An exhaust silencer lies across the end of a generator's skid and needs two supports, one near each end. That makes 600 a year of one design.

Datum: the top of a steel bearer, midway between the support's two M10 threads, which are 140 mm apart across the silencer's axis. The bearer is 220 mm wide in that direction. The silencer is a welded cylinder of 2 mm steel, 400 mm across, with its axis 340 mm above the bearer. It is wrapped in lagging 25 mm thick, which can be slit where a support passes.

With pipes and lagging it weighs about 60 kg. On a truck, allow three times that, up or down: 0.9 kN on each support. The bolts sit under the cylinder and are tightened with a short socket and a ratchet, before the lagging goes on. The shell gets hot, and the surroundings are wet when the set stands idle.

The thin shell shouldn't rest on a point, and the lagging should be slit as little as possible. I therefore stand one plate on edge under the cylinder. Its top is cut to the shell's 200 mm radius over a width of 200 mm, which gives a long seam to weld.

It is one angle of 4 mm S235, laser cut and bent once. The web is 140 mm high in the middle and about 167 at the ends. The foot is 60 mm wide, with two 11 mm holes. The web's near face stands 31 mm from the bolt line, so a socket fits beside it.

Downward loads go straight from web to bearer. An upward jolt bends the foot: 900 N × 33 mm over 178 × 4 mm of steel at the holes is about 63 MPa, well below 235.

The saddle is welded under the silencer and gets the same heat-resisting paint. Turned round, it serves the other end.

The model, in OpenSCAD:

```openscad
// Silencer saddle. The origin lies on the bearer between its two bolts.

$fn = 96;

DECK = 420;  // top of the skid
CLEAR_10 = 11;
BEARER_BOLT = 70;
SILENCER_Z = 760;
SILENCER_D = 400;
SADDLE_T = 4;
SADDLE = [100, 35];
TOE = -25;

high = SILENCER_Z - DECK;
eps = 0.1;

function arc(centre, r, from, to, steps = $fn / 4) =
    [for (i = [0:steps])
        let (a = from + (to - from) * i / steps)
        centre + r * [cos(a), sin(a)]];

// Bent sheet seen on edge, with an inside radius of one thickness.
module folded(toe, heel, top, t) {
    bend = [heel - 2 * t, 2 * t];
    polygon(concat(
        [[toe, 0]],
        arc(bend, 2 * t, -90, 0),
        [[heel, top], [heel - t, top]],
        arc(bend, t, 0, -90),
        [[toe, t]]
    ));
}

difference() {
    rotate([90, 0, 90])
        linear_extrude(2 * SADDLE[0], center = true)
            folded(TOE, SADDLE[1], high - 170, SADDLE_T);

    // silencer
    translate([0, SADDLE[1] + eps, high])
        rotate([90, 0, 0])
            cylinder(d = SILENCER_D, h = SADDLE[1] + eps, $fn = 360);

    // bearer bolts
    for (x = [-BEARER_BOLT, BEARER_BOLT])
        translate([x, 0, -eps])
            cylinder(d = CLEAR_10, h = SADDLE_T + 2 * eps);
}
```
